A canner must hold 34, 69 or 103 kPa, each within 7 %, and the user chooses by how this one loose weight is set on the vent pipe.

- Pipe: a stem 7.5 mm across that ends in a cone, 30° to the axis, narrowing to 3.2 mm at the tip. The tip is 16.8 mm above a hexagon, which the weight must not touch.
- It lifts under steam, lets it out round the stem, and reseats by gravity. It must not rock off the pipe.
- The three settings must be told apart by eye.
- Nothing to adjust or lose; 121 °C steam and washing.
- One per canner, 20,000 a year.

The mass is the same in every position, so the seat's area must set the pressure. A stainless disc, 38 × 14 mm, has about 13.0 cm³ left after drilling and weighs 103 g, or 1.01 N. Seats of 3.5, 4.3 and 6.1 mm then lift at 105, 69.6 and 34.6 kPa, all within 2 %.

The disc is turned from 303 bar. Three sockets are drilled in from its rim, 120 degrees apart. Each is 8.5 mm across and 12.5 deep, and takes in 14 to 16 mm of pipe, which keeps the weight on when it rocks. A smaller blind pocket at the bottom is reamed, and its edge is the seat. The pockets stop short of the centre with at least 1.8 mm between them, so steam can't pass from one to another.

One, two or three dimples on the face mark 5, 10 and 15 psi. The disc also has a groove round its rim and three 3.2 mm holes.

CAD program (OpenSCAD, mm):

```openscad
// Regulator weight. A disc about z; the socket for 15 psi opens toward -y.

$fn = 96;

WEIGHT_D = 38;
WEIGHT_T = 14;
WEIGHT_EDGE = 0.6;
GROOVE_W = 1;
GROOVE_DEPTH = 1;
DOT_D = 3.2;
DOT_R = 15;
SOCKET_D = 8.5;
SOCKET_DEPTH = 12.5;
SEAT_DEPTH = 16.4;
DRILL_POINT = 118;
SEATS = [[270, 3.5], [30, 4.3], [150, 6.1]];  // 103 g on these seats lifts at 105, 69 and 34 kPa (15, 10 and 5 psi)
MARKS = [[270, 3], [30, 2], [150, 1]];
MARK_D = 1.5;
MARK_DEPTH = 0.3;
MARK_R = 16;
MARK_STEP = 9;
eps = 0.01;

// A blind hole down from z = 0, with the drill's point.
module drilled(d, depth) {
    rotate_extrude()
        polygon([
            [0, eps],
            [0, -depth - d / 2 / tan(DRILL_POINT / 2)],
            [d / 2, -depth],
            [d / 2, eps]
        ]);
}

module weight_marks() {
    for (m = MARKS, i = [0 : m[1] - 1])
        rotate(m[0] + MARK_STEP * (i - (m[1] - 1) / 2))
            translate([MARK_R, 0, WEIGHT_T / 2])
                drilled(MARK_D, MARK_DEPTH);
}

module groove() {
    difference() {
        cylinder(d = WEIGHT_D + 2, h = GROOVE_W, center = true);
        cylinder(r = WEIGHT_D / 2 - GROOVE_DEPTH, h = GROOVE_W + 2 * eps, center = true);
    }
}

module weight() {
    difference() {
        hull() {
            cylinder(d = WEIGHT_D, h = WEIGHT_T - 2 * WEIGHT_EDGE, center = true);
            cylinder(d = WEIGHT_D - 2 * WEIGHT_EDGE, h = WEIGHT_T, center = true);
        }

        groove();

        for (seat = SEATS)
            rotate(seat[0])
                translate([WEIGHT_D / 2, 0, 0])
                    rotate([0, 90, 0]) {
                        drilled(SOCKET_D, SOCKET_DEPTH);
                        drilled(seat[1], SEAT_DEPTH);
                    }

        for (angle = [90, 210, 330])
            rotate(angle)
                translate([DOT_R, 0, 0])
                    cylinder(d = DOT_D, h = WEIGHT_T + 2 * eps, center = true);

        weight_marks();
    }
}

weight();
```
